One part has to serve two axle ends on a robot's track unit. Datum: the outer face of the guard plate there.

- Front axle: clamps the inner ring of a bearing (15 mm bore, ring 20.4 across, seat 32), whose face lies 0.5 mm below the datum. It turns at 100 rpm and mustn't touch the plate.
- Rear axle: clamps a sleeve, 20 mm outside and 16.1 inside with 0.3 mm chamfers, whose end lies 1.2 mm below the datum in a slot 20.3 mm high. It doesn't turn. It keeps the plate on, yet leaves it free to slide.
- Both axles end 0.5 mm below the clamped face, with an M8 thread 19 mm deep.
- Clamping force: 17 kN.
- Exposed to mud, stalks and knocks.
- 160 a year.

Both ends need the same thing: a small face that clamps and a large one that stands just off the plate. A nose 19 mm across and 1.5 mm long does it. At the front it leaves 1.5 − 0.5 = 1 mm between hub and plate, at the rear 1.5 − 1.2 = 0.3 mm. It also fits the 20.3 mm slot and stays on the bearing's inner ring.

The body is 42 mm across, so it overlaps the slot by almost 11 mm above and below. I turn it from 6061 bar. An M8 cap screw sits on a washer in a counterbore 12 mm deep, its head below the face and safe from knocks. It clamps 19.5 + 1.6 = 21.1 mm of metal, enough length to keep its tension.

The nose bears on the rear sleeve from 16.7 to 19 mm, 64.5 mm²: 17,000 / 64.5 = 264 MPa. That is near the alloy's yield of about 275, so the tightening torque must be kept.

Under the screw's head it is worse without a washer. The head may bear on only 12.33 mm across, round a 9 mm hole, 55.8 mm²: 17,000 / 55.8 = 305 MPa, about 30 over the yield, so the seat can give and the screw lose tension. That is why the counterbore is 16 mm across instead of the usual 14: it takes a hardened washer 15 mm across and 1.6 mm thick, and 17,000 / 113 = 150 MPa. The head still lies 2.4 mm below the face.

The part in OpenSCAD (millimetres):

```openscad
/* Hub. Origin: on the body's inner face, 1 mm outside the datum at the front and 0.3 mm at the rear; z points outward.
The nose's rim and the screw's seat have no chamfers, so that they bear right to their edges. */

$fn = 96;

CLEAR_8 = 9;
hub_d = 42;
hub_l = 30;
hub_nose = 1.5;
hub_sunk = 12;
hub_sunk_d = 16;  // takes a hardened washer, 15 across and 1.6 thick
hub_nose_d = 19;
hub_edge = 1;

module hub() {
    rotate_extrude()
        polygon([
            // nose
            [CLEAR_8 / 2 + hub_edge, -hub_nose],
            [hub_nose_d / 2, -hub_nose],
            [hub_nose_d / 2, 0],
            // body
            [hub_d / 2 - hub_edge, 0],
            [hub_d / 2, hub_edge],
            [hub_d / 2, hub_l - hub_edge],
            [hub_d / 2 - hub_edge, hub_l],
            // counterbore and screw's seat
            [hub_sunk_d / 2 + hub_edge, hub_l],
            [hub_sunk_d / 2, hub_l - hub_edge],
            [hub_sunk_d / 2, hub_l - hub_sunk],
            // screw hole
            [CLEAR_8 / 2, hub_l - hub_sunk],
            [CLEAR_8 / 2, hub_edge - hub_nose]
        ]);
}

hub();
```
